This part closes the top of a multirotor's centre frame. Datum: frame centre, x to port, y aft, in mm.

- Four arm roots: M4 threads at (±77,±146), (±77,±125), (±77,±104), (±86,±92); 5 mm dowels, 3 proud, at (±84,±114.5), (±84,±135.5). Each root loads it with 2.6 kN along its diagonal.
- M4 spacers: (±82,0), (±58,±183). Board carrier, 2.9 screws: (±58,0).
- Packs 134 x 147, centred at y ±98.5, lift out upward with straps round them. Their cradles, 138 x 151, are lowered in through this part. Board plugs rise within x ±25, y ±10 to ±21.
- Canopy posts, 10 mm: (±32,-244.2), (±44,205.2).
- Controller's rubber necks, 4.5 mm: (32,±16), (66,±16). M3 module screws: (±33,-208), (±33,191).
- Cable grommets, 11 mm: (±80,±40), (±46,190), (0,-243).
- The canopy's wall runs 1.4 inside (±48,-262), (±97,-135), (±97,140), (±64,225). Sponge squeezed to 2.9 seals the gap.

50 a year.

The roots load this part in its own plane, so it is a flat sheet: 3 mm 7075, laser-cut. The edge lies 4.3 mm inside the given outline, which leaves the sponge its 2.9 mm.

Two bays of 139 x 152 mm give the packs 2.5 mm all round, enough for the straps, and let the cradles through with 0.5 mm all round. Between them the web is 45 mm wide, and narrows to 12 mm where the board plugs rise.

The rails beside the bays carry the fore-and-aft share of a root's force, 2.6 / √2 = 1.84 kN. Between the roots their narrowest place is at an 11 mm cable hole, with 12.2 mm left: 1,840 / (12.2 x 3) = 50 MPa of direct stress, low for 7075.

The crosswise share is as large and bends the rails, which governs. They are weakest at the bays' front outer corners, where 8.6 mm is left. With a rail built in at both ends of its bay and stiff under the root, about 1.1 kN crosses that neck and bends it with some 9 N·m: 9,000 / (3 x 8.6² / 6) = 243 MPa, and about half as much again at the inside of the 5 mm corner, some 365 MPa. 7075-T6 yields near 500 MPa, so the plate holds, but with no great margin. The sum is rough: load one plate with 2.6 kN at each root before the rest are cut.

Dowel holes are 5.1 mm, so that the plate drops over all eight at once. They are drilled in a jig, as are the M3 threads, which spare nuts under the modules. The posts pass through 10.6 mm holes without touching.

The model, in CadQuery:

```python
"""Upper plate."""

from math import radians, tan
import cadquery as cq

CLEAR = {2: 2.4, 3: 3.4, 4: 4.5, 5: 5.5, 6: 6.6, 8: 8.4}
ROOT_SCREWS = [(77, 146), (77, 125), (77, 104), (86, 92)]
ROOT_DOWELS = [(84, 114.5), (84, 135.5)]
DOWEL_HOLE = 5.1
HULL = [(48, -262), (97, -135), (97, 140), (64, 225)]  # the port half of its plan
PLATE_T = 3
DECK_INSET = 4.3
SHOULDER_Z = 400
CANOPY_TOP = 444
CANOPY_R, CANOPY_T, CANOPY_DRAFT, PLATEAU, NOSE_BROW = 4, 2, 3, (35, 163), (36, 404)
NOSE_POST = (32, -246)
TAIL_POST = (44, 208)
POST_D = 8
STANDOFFS = [(82, 0), (58, -183), (58, 183)]
BAY = (69.5, 22.5, 174.5)  # half width, from y, to y
CARRIER_POST_X = 58
BAY_NOTCH = (26, 6)
CONTROLLER_X, CONTROLLER_FEET = 49, (17, 16)
DAMPER_HOLE = 4.5
PROCESSOR_Y, RADIO_Y, MODULE_EARS = -208, 199, 33
DECK_HOLES, NOSE_HOLE, DECK_HOLE_D = [(80, 40), (80, -40), (46, 190)], (0, -243), 11  # cable ways


def both(points):
    return [(side * x, y) for x, y in points for side in (1, -1)]


def four(x, y):
    return both([(x, y), (x, -y)])


def plan(inset):
    """The hull's plan, drawn in by inset; port side first, from the nose."""
    points = HULL + [(-x, y) for x, y in reversed(HULL)]
    out = []
    for k, p in enumerate(points):
        a, b = (cq.Vector(q[1] - o[1], o[0] - q[0], 0).normalized() for o, q in ((points[k - 1], p), (p, points[(k + 1) % len(points)])))
        corner = cq.Vector(*p, 0) - (a + b) * (inset / (1 + a.dot(b)))
        out.append((corner.x, corner.y))
    return out


def core_inset(z):
    """The canopy is a faceted core, rounded off by CANOPY_R."""
    return CANOPY_R - (SHOULDER_Z - z) * tan(radians(CANOPY_DRAFT))


CORE_TOP = CANOPY_TOP - CANOPY_R
BROW = (NOSE_BROW[0], plan(core_inset(NOSE_BROW[1]))[0][1], NOSE_BROW[1])


def on_canopy(x, y, depth=0):
    """The place on the canopy's top facets over (x, y), depth under the skin."""
    shoulder = plan(CANOPY_R)
    facets = [((0, 0, CORE_TOP), (0, 0, 1)), ((0, -PLATEAU[1], CORE_TOP), (0, BROW[2] - CORE_TOP, -PLATEAU[1] - BROW[1])),
              ((0, PLATEAU[1], CORE_TOP), (0, CORE_TOP - SHOULDER_Z, shoulder[3][1] - PLATEAU[1]))]
    facets += [((side * PLATEAU[0], 0, CORE_TOP), (side * (CORE_TOP - SHOULDER_Z), 0, shoulder[1][0] - PLATEAU[0])) for side in (1, -1)]
    spots = []
    for origin, normal in facets:
        n = cq.Vector(*normal).normalized()
        spots.append(((n.dot(cq.Vector(*origin)) + CANOPY_R - n.x * x - n.y * y) / n.z, n))
    z, n = min(spots, key=lambda spot: spot[0])
    return cq.Vector(x, y, z) - n * depth


POST_HOLES = [on_canopy(*p, CANOPY_T + 3).toTuple()[:2] for p in both([NOSE_POST, TAIL_POST])]

FRAME_SCREWS = [p for x, y in ROOT_SCREWS for p in four(x, y)] + both(STANDOFFS)
FRAME_DOWELS = [p for x, y in ROOT_DOWELS for p in four(x, y)]
CARRIER_SCREWS = both([(CARRIER_POST_X, 0)])
CONTROLLER_DAMPERS = [(CONTROLLER_X + x, y) for x, y in four(*CONTROLLER_FEET)]
MODULE_SCREWS = both([(MODULE_EARS, PROCESSOR_Y), (MODULE_EARS, RADIO_Y - 8)])

(half, y0, y1), (notch, spine) = BAY, BAY_NOTCH
bay = (
    cq.Workplane("XY")
    .polyline([(half, y0), (half, y1), (-half, y1), (-half, y0), (-notch, y0), (-notch, spine), (notch, spine), (notch, y0)])
    .close()
    .extrude(PLATE_T)
    .edges("|Z")
    .edges("<X or >X")
    .fillet(5)
    .edges("|Z")
    .edges(cq.selectors.BoxSelector((-notch - 1, spine - 1, -1), (notch + 1, y0 + 1, PLATE_T + 1)))
    .fillet(2)
)

plate = (
    cq.Workplane("XY")
    .polyline(plan(DECK_INSET))
    .close()
    .extrude(PLATE_T)
    .edges("|Z")
    .fillet(3)
    .cut(bay)
    .cut(bay.mirror("XZ"))
)

result = (
    plate.faces(">Z")
    .workplane(origin=(0, 0, 0))
    .pushPoints(FRAME_SCREWS).hole(CLEAR[4])
    .pushPoints(FRAME_DOWELS).hole(DOWEL_HOLE)
    .pushPoints(CARRIER_SCREWS).hole(3.2)
    .pushPoints(CONTROLLER_DAMPERS).hole(DAMPER_HOLE)
    .pushPoints(MODULE_SCREWS).hole(3)  # M3
    .pushPoints(POST_HOLES).hole(POST_D + 2.6)
    .pushPoints(both(DECK_HOLES) + [NOSE_HOLE]).hole(DECK_HOLE_D)
)
```
